A crate gripper's jaw slides on two hardened rods that are fixed at one end in an upright steel plate. This part holds one rod in that plate. Distances run outward from the plate's crate-side face.

- Plate: S355, 10 mm thick, with a 28.3 mm hole.
- Rod: 20.00 mm diameter at its end, entering from the crate side. It has a flat for an M6 set screw, 16 mm out.
- A 32 mm rubber ring round the rod bears on the crate side, so nothing may stand out there.
- Load: half of a 900 N grip, acting 295 mm below the rod's axis, which bends the rod with 133 N m.
- The rod must stay square to the plate and never work loose.
- Room: 24 mm outward, where a guard passes.
- Needed: 20 a year.

The rod's bending moment has to be taken over a length of bore. In the plate's 10 mm alone the edge pressure would be 6 x 133,000 / (20 x 10²) = about 400 MPa, above the steel's yield. Over 22 mm it falls to 82 MPa, so the part is a bush 22 mm long, 2 mm inside the room.

It is turned from S355 bar, because it is welded to the plate. The front 10 mm is 28 mm in diameter and fills the hole. Behind it a 34 mm collar seats on the plate's outer face, sets the depth and gives the weld a corner.

The bore is 19.97 mm, a press fit of 0.03 mm. It is reamed after welding, which would otherwise distort it. A 0.5 mm chamfer on the crate side leads the rod in. An M6 thread through the collar, 16 mm out, takes the set screw that secures the rod if the press fit should ever slip.

The part in CadQuery (millimetres):

```python
"""Yoke boss."""

import cadquery as cq

LEAD = 0.5  # lead-in chamfer
PLATE_T = 10
GUIDE_D = 20
GUIDE_TIGHT = 0.03
BOSS_D, BOSS_COLLAR, BOSS_L, BOSS_SCREW = 28, 34, 22, 16


def turned(profile):
    """A round piece from its half section, as (radius, z)."""
    return cq.Workplane("XZ").polyline(profile).close().revolve(360, (0, 0, 0), (0, 1, 0))


def boss_outside():
    r, big = BOSS_D / 2, BOSS_COLLAR / 2
    return [(r - LEAD, 0), (r, LEAD), (r, PLATE_T), (big, PLATE_T), (big, BOSS_L - LEAD), (big - LEAD, BOSS_L)]


r = (GUIDE_D - GUIDE_TIGHT) / 2
boss = turned([*boss_outside(), (r, BOSS_L), (r, LEAD), (r + LEAD, 0)])
screw_hole = cq.Workplane("YZ", origin=(0, 0, BOSS_SCREW)).circle(6 / 2).extrude(BOSS_COLLAR)

result = boss.cut(screw_hole)
```
